- Carries heat from a part on a circuit board to a metal pedestal. Two places in each module, one size for both.
- Place 1: chip top 11 x 11 mm, 6.5 W. Place 2: metal carrier 14 x 10 mm, 3.1 W.
- Pedestal tops: 10.6 x 10.6 mm, centred on the parts.
- Gap when closed: 1.15 mm nominal, 1.05 to 1.35 mm with tolerances.
- Temperature drop across it: no more than 15 K at the nominal gap.
- It must not load the solder joints hard, and should stay put while the board is lowered.
- Pedestals at up to 70 °C.
- 200,000 a year.

The gap varies by 0.3, so a hard spacer or a thin film of grease won't do. Filled silicone sheet follows the gap, and its own tack holds it on the pedestal.

Sheet of 1.5 is squeezed by 23% at the nominal gap and by 10 to 30% over the tolerance range: always in contact, never pressed hard. With a grade of 6 W/mK and an area of 10 x 10, the drop at the chip is 0.00115 / (6 x 0.0001) x 6.5 = 12.5 K. At the carrier it is 5.9 K.

The 10 x 10 outline fits on both parts and leaves 0.3 of pedestal all round for placing. It is cut from stock sheet on a steel-rule die, with 0.5 corner radii.

The part in FreeCAD (millimetres):

```python
"""Thermal pad."""

import FreeCAD as App
import Part
from FreeCAD import Vector

PAD = (10, 10, 1.5)
PAD_R = 0.5

pad = Part.makeBox(*PAD, Vector(-PAD[0] / 2, -PAD[1] / 2, 0))
vertical = [
    e for e in pad.Edges
    if abs(e.Vertexes[0].Z - e.Vertexes[1].Z) > PAD[2] / 2
]
result = pad.makeFillet(PAD_R, vertical)

Part.show(result)
```
